Three of these gears share the output torque of a small robot joint, each running between a sun and a fixed ring.

- Sun: 16 teeth, module 0.5, 20°, profile shift +0.3. Ring: 80 teeth, shift −0.3. The gear's axis is 12 mm from theirs.
- It turns on a needle cage 4 × 7 × 7 on a 4 mm pin; the needles roll directly in the gear. Diametral play there must stay near 0.01.
- Axial space between two hard washers: 7.1 mm. The pocket round it is 17.5 across.
- Peak load 694 N at the bearing, 347 N at each mesh, so every tooth is bent both ways. Up to 185 rpm on its pin.
- Tooth play 0.02 a mesh, of which 0.01 is already in the thinner teeth of the sun and of the ring; gears may be graded.
- Grease for life.
- Yearly need: 4,500.

A 12 mm centre distance with this sun and ring calls for 32 teeth, and a shift of −0.3 balances the sun's +0.3. That gives 16.7 over the tips, 0.4 clear of the pocket all round.

I use nearly all the axial space: a 7 mm face leaves 0.1 of end play. With a form factor near a third, the root stress is 347 / (7 × 0.5 × 0.33) = 300 MPa, reversed on every turn. That asks for a hard surface on a tough core, so the gear is 16MnCr5, turned, hobbed, case-hardened and ground. Root fillets of 0.22 ease the stress.

The same hardness lets the bore serve as the needles' outer race. It is ground to 7.005, which adds 0.005 to the nominal running play. From bore to tooth root there is 3.7 mm of rim, so the needles' load hardly bends it. Tooth thickness is reduced by 0.01, and chamfers of 0.3 protect the ends.

The model, in FreeCAD:

```python
"""Second planet gear."""

import math
import FreeCAD as App
import Part
from FreeCAD import Vector

LEAD_IN = 0.3
MODULE = 0.5
PRESSURE_ANGLE = 20
SHIFT = 0.3
THINNER = 0.01
ROOT_FILLET = 0.22
TEETH = 32
TIP_D = MODULE * (TEETH + 2 - 2 * SHIFT)
ROOT_D = MODULE * (TEETH - 2.5 - 2 * SHIFT)
SECOND_FACE = 7
PLANET_BORE = 7
NEEDLE_PLAY = 0.005
NEEDLE_RACE_D = PLANET_BORE + NEEDLE_PLAY


def polar(radius, degrees):
    return Vector(radius * math.cos(math.radians(degrees)), radius * math.sin(math.radians(degrees)), 0)


def tooth_points(tip_d):
    """For each tooth its rising flank and its falling flank, anticlockwise, the first tooth on +x."""
    alpha = math.radians(PRESSURE_ANGLE)
    pitch_r = MODULE * TEETH / 2
    base_r, root_r, tip_r = pitch_r * math.cos(alpha), ROOT_D / 2, tip_d / 2
    thickness = MODULE * (math.pi / 2 - 2 * SHIFT * math.tan(alpha)) - THINNER
    foot_r = root_r + ROOT_FILLET
    flank = []
    for k in range(6):
        r = foot_r + (tip_r - foot_r) * k / 5
        roll = math.acos(min(base_r / r, 1))
        flank.append((r, math.degrees(thickness / (2 * pitch_r) + math.tan(alpha) - alpha - math.tan(roll) + roll)))
    flank = [(root_r, flank[0][1] + math.degrees(ROOT_FILLET / root_r))] + flank
    middles = [360 * k / TEETH for k in range(TEETH)]
    return [([polar(r, m - a) for r, a in flank], [polar(r, m + a) for r, a in flank[::-1]]) for m in middles]


def radius_arc(start, end, radius):
    """The short arc from start to end, bulging to the left, or to the right with a negative radius."""
    chord = end - start
    sagitta = abs(radius) - math.sqrt(radius ** 2 - (chord.Length / 2) ** 2)
    left = Vector(-chord.y, chord.x, 0).normalize()
    middle = (start + end) * 0.5 + left * math.copysign(sagitta, radius)
    return Part.Arc(start, middle, end).toShape()


def spline(points):
    curve = Part.BSplineCurve()
    curve.interpolate(points)
    return curve.toShape()


def gear_face(tip_d, z=0):
    teeth = tooth_points(tip_d)
    edges = []
    for (rising, falling), (following, _) in zip(teeth, teeth[1:] + teeth[:1]):
        edges += [
            radius_arc(rising[0], rising[1], ROOT_FILLET),
            spline(rising[1:]),
            radius_arc(rising[-1], falling[0], -tip_d / 2),
            spline(falling[:-1]),
            radius_arc(falling[-2], falling[-1], ROOT_FILLET),
            radius_arc(falling[-1], following[0], -ROOT_D / 2),
        ]
    return Part.Face(Part.Wire(edges)).translated(Vector(0, 0, z))


def turned(section):
    """A half section, revolved about z."""
    points = [Vector(r, 0, z) for r, z in section]
    profile = Part.Face(Part.makePolygon(points + points[:1]))
    return profile.revolve(Vector(0, 0, 0), Vector(0, 0, 1), 360)


def sleeve(d, bore, length, edge):
    """Half section of a sleeve with chamfered ends, as points (radius, z)."""
    inner, outer = bore / 2, d / 2
    return [
        (inner + edge, 0),
        (outer - edge, 0),
        (outer, edge),
        (outer, length - edge),
        (outer - edge, length),
        (inner + edge, length),
        (inner, length - edge),
        (inner, edge),
    ]


bore = NEEDLE_RACE_D
face = SECOND_FACE

# The seam of the blank lies in a tooth gap, so that it splits no tooth
blank = turned(sleeve(TIP_D, bore, face, LEAD_IN))
blank = blank.rotated(Vector(0, 0, 0), Vector(0, 0, 1), 180 / TEETH)

# The toothing stands out past the blank at the tips and at both ends
toothing = gear_face(TIP_D + 0.1, -1).extrude(Vector(0, 0, face + 2))

result = blank.common(toothing)
Part.show(result)
```
